- Needed: the air inlet of a centrifugal blower, 600 a year. It guides air into the turning wheel and closes the opening through which the wheel is fitted.
- Datum: the outer face of the blower's front plate, on the wheel's axis.
- The plate has a 290 mm opening and four M5 studs on a 310 mm circle. It reaches at least 168 mm from the axis all round.
- The wheel is 280 mm across and turns at 2800 rpm. Its shroud has a 200 mm eye and lies between 13.5 and 15.5 mm behind the datum. The blades stand behind the shroud and begin 100.5 mm from the axis.
- A finger guard goes on the same studs. Its rim, 227.5 mm inside and 250 mm outside, needs a flat seat.
- Air: 573 m³/h, with up to 625 Pa across the part.
- It must never touch the wheel, and little air may leak back round the eye.
- Cleanroom air, 5 to 35 °C.

Air has to turn from the open bay into the wheel's eye, so the ring is a bell mouth with a short throat, spun from 1 mm stainless 304. It is round all over, so a simple former is enough at 600 a year.

- **Throat:** 192 mm inside and 194 outside, which leaves 3 mm all round in the 200 mm eye. It reaches 17.5 mm behind the plate, 2 mm past the shroud, so leaking air must turn back through a narrow ring gap. The blades begin 3.5 mm outside it.
- **Mouth:** a 15 mm radius on the air side. A sharp edge would make the flow break away just before the blades.
- **Flange:** 332 mm across. It laps the 290 mm opening by 21 mm and stays on the plate. It is flat outside a radius of 111 mm, so the guard seats on it.
- **Holes:** four of 5.5 mm for the studs. They hold about 625 Pa x 0.037 m² = 23 N.

The blank keeps a rim across its throat for the tailstock. This is milled off after drilling.

The model, in OpenSCAD:

```openscad
// Inlet ring. A bell mouth whose straight throat dips into the wheel's eye.

$fn = 360;

T = 1;
SCROLL_W = 130;
SCROLL_T = 1.5;
WHEEL_W = 66;
WHEEL_Z = 48;
INLET_D = 332;
INLET_BOLTS = 310;
THROAT_D = 192;
BELL_R = 14;
THROAT_L = SCROLL_W + SCROLL_T - WHEEL_Z - WHEEL_W;  // it ends 2 within the shroud
CLEAR_5 = 5.5;
eps = 0.01;

function arc(centre, r, from, to, steps = 32) =
    [for (k = [0:steps]) let (a = from + (to - from) * k / steps) centre + r * [cos(a), sin(a)]];

// Section of the spun sheet; BELL_R is the inside radius.
module section() {
    centre = [THROAT_D / 2 + T + BELL_R, -BELL_R];
    polygon(concat(
        [[INLET_D / 2, T]],
        arc(centre, BELL_R + T, 90, 180),
        [[THROAT_D / 2, -THROAT_L], [THROAT_D / 2 + T, -THROAT_L]],
        arc(centre, BELL_R, 180, 90),
        [[INLET_D / 2, 0]]
    ));
}

difference() {
    rotate_extrude() section();
    for (a = [45:90:315])
        rotate([0, 0, a])
            translate([INLET_BOLTS / 2, 0, -eps])
                cylinder(d = CLEAR_5, h = T + 2 * eps, $fn = 96);
}
```
